Turns a throttle shaft through 88° and carries the sensor's magnets. Heights run outward from the shaft's spacer.

- Shaft: 7 mm, flats 5.2 apart; steel hub plate, 19 mm across, at 0 to 3; M5 flange nut, 11.8 mm wide, above it
- Driving wheel: 11 teeth, module 1.25, shift +0.3, 30 mm away, at 8.3 to 16; a larger wheel starts at 16
- Fixed sensor: 12 mm diameter, from 11 outward, in the gear's centre
- Round it, at 10 to 15: two steel half-rings, 7.7 to 9.2 mm radius, and two magnets
- Spring lever: turns round the gear's axis on 11 mm radius, 3.6 to 12.2; the gear pushes its tab when opening
- Spring hook for a 4.4 mm post, on 17.9 mm radius
- Housing stops: faces 108° apart, 18.7 to 23 mm radius
- Housing boss ends at -2
- 2.35 N m; -30 to 120 °C
- 200,000 a year

One moulding in PA6-GF30 joins all these jobs, with the steel plate, half-rings and magnets moulded in. Notches in the plate key it, so steel flats take the 2.35 N m.

The mesh needs 37 teeth to the circle, but 88° uses only nine pitches, so I mould 12. They are 6.5 mm wide and carry 2.35 / 0.0231 = 102 N. Behind them the web is 2.5 mm.

The hub is a 22 mm sleeve. Its bore, 13.4 to 13.7 mm, passes the nut and leaves about 0.8 mm round the sensor. Eight openings in its outer face come from forks in the mould that hold rings and magnets in place.

A 20° lug between stops 108° apart gives the 88° of travel. It reaches down to the lever, where a catch on its inner side pushes the tab, and a rib braces it against the last tooth. A post under the web takes the spring's hook.

The part in CadQuery (millimetres):

```python
"""Sector gear.

z = 0 is its outer face, 15 mm outward of the shaft's spacer, and z runs outward.
Names in _X are places along the shaft, on a scale where the spacer ends at 55.
"""

from math import acos, cos, degrees, pi, radians, sin, tan
import cadquery as cq

DRAFT = 1
REST = 14
BEARING_X = 47
BEARING_W = 5
SPACER_L = 3
SECTOR = (1.25, 37, -0.3)
BACKLASH = 0.12  # modules, off each gear's teeth
SECTOR_X, SECTOR_W, WEB, HUB_R, HUB_BORE_R, HUB_X = 70, 6.5, 2.5, 11, 6.7, 54  # SECTOR_X is its outer face
LUG_R, LUG, CATCH_R = (18.7, 23), (295, 315), 16.7  # the lug runs between the housing's two stops, and its catch carries the lever
INSERT_X, INSERT_D, INSERT_T = BEARING_X + BEARING_W + SPACER_L, 19, 3
YOKE_R, YOKE_T, YOKE_W, YOKE_ARC, YOKE_LEG = 7.7, 1.5, 5, 130, 1.6
NESTS, NEST_ARC, NEST_DEPTH = 8, 11, 2  # forks of the mould hold yokes and magnets
FIELD_NULL = 25  # the throttle plate's angle at which the sensor sees no field: near idle, where an error of gain counts most
DEFAULT = (14.25, 1.8, 2.1, 154, -786, 0, 48)
HOOK_R = 3.6
POST_R = 2.2
LEVER_X = 58.6
LEVER_R = 14.7


def polar(r, angle):
    return r * cos(radians(angle)), r * sin(radians(angle))


def turned(profile):
    """A profile of (radius, height) turned about the z axis."""
    return cq.Workplane("XZ").polyline(profile).close().revolve(360, (0, 0, 0), (0, 1, 0))


def segment(r0, r1, start, end):
    """A piece of a ring, between two radii and two angles."""
    middle = (start + end) / 2
    return (
        cq.Workplane("XY")
        .moveTo(*polar(r0, start))
        .lineTo(*polar(r1, start))
        .threePointArc(polar(r1, middle), polar(r1, end))
        .lineTo(*polar(r0, end))
        .threePointArc(polar(r0, middle), polar(r0, start))
        .close()
    )


def drafted_segment(r0, r1, start, end, depth):
    """A piece of a ring that goes down from z = 0, narrowing as it goes."""
    inset = depth * tan(radians(DRAFT))
    ring = turned([(r0, 0), (r1, 0), (r1 - inset, -depth), (r0 + inset, -depth)])
    wedge = (
        cq.Workplane("XY")
        .polyline([(0, 0), polar(2 * r1, start), polar(2 * r1, end)])
        .close()
        .extrude(-depth - 1, taper=DRAFT)
    )
    return ring.intersect(wedge)


def tip_r(gear):
    return gear[0] * (gear[1] / 2 + 1 + gear[2])


def root_r(gear):
    return tip_r(gear) - 2.25 * gear[0]


def make_tooth(gear, width):
    """An involute tooth, 20 degrees, on the x axis."""
    module, teeth, shift = gear
    angle, root, tip = radians(20), root_r(gear), tip_r(gear)
    base = module * teeth / 2 * cos(angle)
    involute = lambda a: tan(a) - a
    half = lambda r: degrees((pi / 2 + 2 * shift * tan(angle) - BACKLASH) / teeth + involute(angle) - involute(acos(min(base / r, 1))))
    low = max(base, root + 0.4 * module)
    flank = [polar(r, half(r)) for r in (low, (low + tip) / 2, tip)]
    other = [(x, -y) for x, y in flank]
    spread = half(root) + degrees(0.25 * module / root)
    return (
        cq.Workplane("XY")
        .moveTo(root - 0.5, 0)
        .lineTo(*polar(root - 0.2, spread))
        .lineTo(*flank[0])
        .threePointArc(flank[1], flank[2])
        .lineTo(*other[2])
        .threePointArc(other[1], other[0])
        .lineTo(*polar(root - 0.2, -spread))
        .close()
        .extrude(-width)
    )


def make_hub_insert():
    notches = (  # notches key it to the plastic
        cq.Workplane("XY")
        .polarArray(INSERT_D / 2, 0, 360, 6)
        .circle(INSERT_T / 2)
        .extrude(INSERT_T)
    )
    return cq.Workplane("XY").circle(INSERT_D / 2).extrude(INSERT_T).cut(notches)


def yoke_end(r):
    """The corner of a yoke's leg that starts at a radius."""
    (x, y), (dx, dy) = polar(r, YOKE_ARC / 2), polar(YOKE_LEG, YOKE_ARC / 2 + 90)
    return x + dx, y + dy


def make_yoke():
    r0, r1 = YOKE_R, YOKE_R + YOKE_T
    inner, outer = yoke_end(r0), yoke_end(r1)
    return (
        cq.Workplane("XY")
        .moveTo(*inner)
        .lineTo(*polar(r0, YOKE_ARC / 2))
        .threePointArc((r0, 0), polar(r0, -YOKE_ARC / 2))
        .lineTo(inner[0], -inner[1])
        .lineTo(outer[0], -outer[1])
        .lineTo(*polar(r1, -YOKE_ARC / 2))
        .threePointArc((r1, 0), polar(r1, YOKE_ARC / 2))
        .lineTo(*outer)
        .close()
        .extrude(-YOKE_W)
    )


def make_magnet():  # between the yokes' ends; both are magnetised in the moulded gear, by one field across the hub
    inner, outer = yoke_end(YOKE_R), yoke_end(YOKE_R + YOKE_T)
    return (
        cq.Workplane("XY")
        .polyline([inner, outer, (-outer[0], outer[1]), (-inner[0], inner[1])])
        .close()
        .extrude(-YOKE_W)
    )


def post_centre(spring):
    """The centre of the post that a spring's last hook pulls on."""
    r, wire, _, start, winding, *_ = spring
    angle, way = start + winding, (1 if winding > 0 else -1)
    (x, y), (dx, dy) = polar(r + HOOK_R, angle), polar(way * (HOOK_R - wire / 2 - POST_R), angle + 90)
    return x + dx, y + dy


foot, root = HUB_X - SECTOR_X, root_r(SECTOR)
back, front = LUG[0] - 0.7, LUG[1] + 0.7  # with what the draft of lug and stops takes off

# web
web_start, web_end = 76, LUG[1] + 4
gear = (
    cq.Workplane("XY")
    .circle(LEVER_R)
    .extrude(-WEB)
    .union(segment(HUB_R, root, web_start, web_end).extrude(-WEB))
)
gear = gear.edges(
    cq.selectors.NearestToPointSelector((*polar(LEVER_R, web_start), -WEB / 2))
    + cq.selectors.NearestToPointSelector((*polar(LEVER_R, web_end), -WEB / 2))
).fillet(2.5)

# rim and teeth
gear = gear.union(segment(root - 2.5, root, 177.5, LUG[0] + 2).extrude(-SECTOR_W))
gear = gear.union(segment(root - 1, LUG_R[1] - 0.3, LUG[0] - 5, LUG[0] + 2).extrude(-SECTOR_W))  # braces the lug against the last tooth
tooth = make_tooth(SECTOR, SECTOR_W)
for i in range(12):
    gear = gear.union(tooth.rotate((0, 0, 0), (0, 0, 1), 270 + (i - 9) * 360 / SECTOR[1]))

# lug with its catch, spring post and hub
lug = drafted_segment(*LUG_R, back, front, SECTOR_X - LEVER_X)
catch = drafted_segment(CATCH_R, LUG_R[0] + 1, front - 9, front, SECTOR_X - LEVER_X)
post = (
    cq.Workplane("XY", origin=(0, 0, -WEB))
    .center(*post_centre(DEFAULT))
    .circle(POST_R)
    .extrude(-5.2, taper=0.6)
)
hub = turned([(HUB_R + 0.02, -WEB), (HUB_R - 0.12, foot), (0, foot), (0, -WEB)])
gear = gear.union(lug.union(catch)).union(post).union(hub)

# bore
gear = gear.cut(
    turned([(0, 0), (HUB_BORE_R + 0.13, 0), (HUB_BORE_R, INSERT_X - SECTOR_X), (HUB_BORE_R + 0.1, foot), (0, foot)])
)

# nests of the mould's forks, which stand astride the yokes and magnets
nest = segment(HUB_BORE_R - 0.5, HUB_R - 0.6, -NEST_ARC / 2, NEST_ARC / 2).extrude(-NEST_DEPTH)
for i in range(NESTS):
    gear = gear.cut(nest.rotate((0, 0, 0), (0, 0, 1), REST - FIELD_NULL + i * 360 / NESTS))

# room for the moulded-in parts
gear = gear.cut(
    make_hub_insert().rotate((0, 0, 0), (0, 0, 1), 90 + REST).translate((0, 0, INSERT_X - SECTOR_X))
)
pieces = make_yoke().union(make_magnet())
for turn in (180, 0):
    gear = gear.cut(pieces.rotate((0, 0, 0), (0, 0, 1), turn + REST - FIELD_NULL))

result = gear
```
